- Petrol tank of a survey drone, at least 4.5 litres; 40 a year.
- Datum: height from the drip tray's floor, length back from the front stop, width from the centreline.
- Tray: 148.6 mm wide inside, lower edges rounded at 25.8 mm. Cables cross overhead at 161.8.
- Hard stops 280.5 mm apart, with foam of 12 mm in front and 5 mm behind. The foam should hold the tank lightly when dry.
- Filler: a hose of 32 mm bore on the centreline, 212 back. It hangs from above, with its lower end at 163.3; a metal neck fills it from 182.8 up.
- Outlet: an expanding 24 mm bung in the rear wall, 29 right of centre, 44.8 up.
- Two straps hold it down. 3.5 g; vented at 3 kPa outward and 0.3 kPa inward.
- Plastics may swell about 5 mm in length in petrol.

Forty tanks a year call for a cheap mould and no seams. Rotational moulding in HDPE gives a one-piece tank that bears petrol.

The body is 142 x 266.5 x 155.8 mm with a 3 mm wall, and holds about 5.1 litres. It is 3 mm longer than the free space between the pads, so the foam grips it when dry. After swelling by 5 mm it still leaves 9 of the foam's 17 mm.

Swelling also sets the height. The same 1.9% lifts the tank's top by 2.9 mm and the neck's end by 3.4 mm. That leaves 1.9 mm between the 1.2 mm straps and the cables at 161.8, and 0.6 mm under the metal neck. A body 3 mm higher would press the straps 1.2 mm into the cables, and a neck 2 mm longer would run 1.4 mm into the metal one.

The body's edges have a 24 mm radius. The powder then builds an even wall, the straps lie smoothly, and the lower edges clear the tray's corners.

The neck is 32 mm outside with a 0.8 mm bead. The hose seals on this outer face because the mould forms it exactly; a rotomoulded bore is never so true. The neck is moulded closed and milled open at 178.8 mm, 4 mm below the metal neck. The bead's foot lies at 171.8, so the filler's designer is asked to set the hose's lower clamp, 7 mm wide, 1.5 mm from the hose's end instead of 2.5, which keeps it off the bead. The 24 mm outlet is cut into the flat rear wall.

The model, in CadQuery:

```python
"""Fuel tank. x runs to the left, y back and z up; the tray's floor lies at z = 49.2, and the front stop at y = 106."""

import cadquery as cq

FILLER_Y = 318
FLOOR_Z = 48
TANK_HALF = 71
TANK_Y = (116, 382.5)
TANK_TOP = 205  # 6 mm under the cables, for the straps and for swelling
TANK_R = 24
TANK_WALL = 3
TRAY_WALL = 1.2
TANK_Z = FLOOR_Z + TRAY_WALL
NECK_D = 32
NECK_TOP = 228  # 4 mm under the metal neck, for swelling
BEAD = 0.8
OUTLET_AT = (-29, 94)
BUNG_D = 24


def beaded(r, end, way):
    """The outline of a spigot of radius r with a bead for its hose, from its end along way."""
    return [(r, end), (r + BEAD, end + 2 * way), (r + BEAD, end + 3 * way), (r, end + 6 * way)]


def tank_body(inset=0, top=NECK_TOP):
    r = NECK_D / 2 - inset
    neck = (
        cq.Workplane("XZ", origin=(0, FILLER_Y, 0))
        .polyline([(0, TANK_TOP - TANK_R), (r, TANK_TOP - TANK_R), *beaded(r, NECK_TOP - 1, -1)[::-1], (r, top), (0, top)])
        .close()
        .revolve(360, (0, 0, 0), (0, 1, 0))
    )
    return (
        cq.Workplane("XY", origin=(0, sum(TANK_Y) / 2, (TANK_Z + TANK_TOP) / 2))
        .box(2 * (TANK_HALF - inset), TANK_Y[1] - TANK_Y[0] - 2 * inset, TANK_TOP - TANK_Z - 2 * inset)
        .edges()
        .fillet(TANK_R - inset)
        .union(neck)
        .edges("%CIRCLE")
        .filter(lambda e: abs(e.radius() - r) < 0.01 and e.Center().z < TANK_TOP + 1)
        .fillet(4 + inset)
    )


bung_hole = (
    cq.Workplane("XZ", origin=(OUTLET_AT[0], TANK_Y[1], OUTLET_AT[1]))
    .circle(BUNG_D / 2)
    .extrude(5, both=True)
)

tank = tank_body().cut(tank_body(TANK_WALL, NECK_TOP + 1)).cut(bung_hole)

result = tank
```
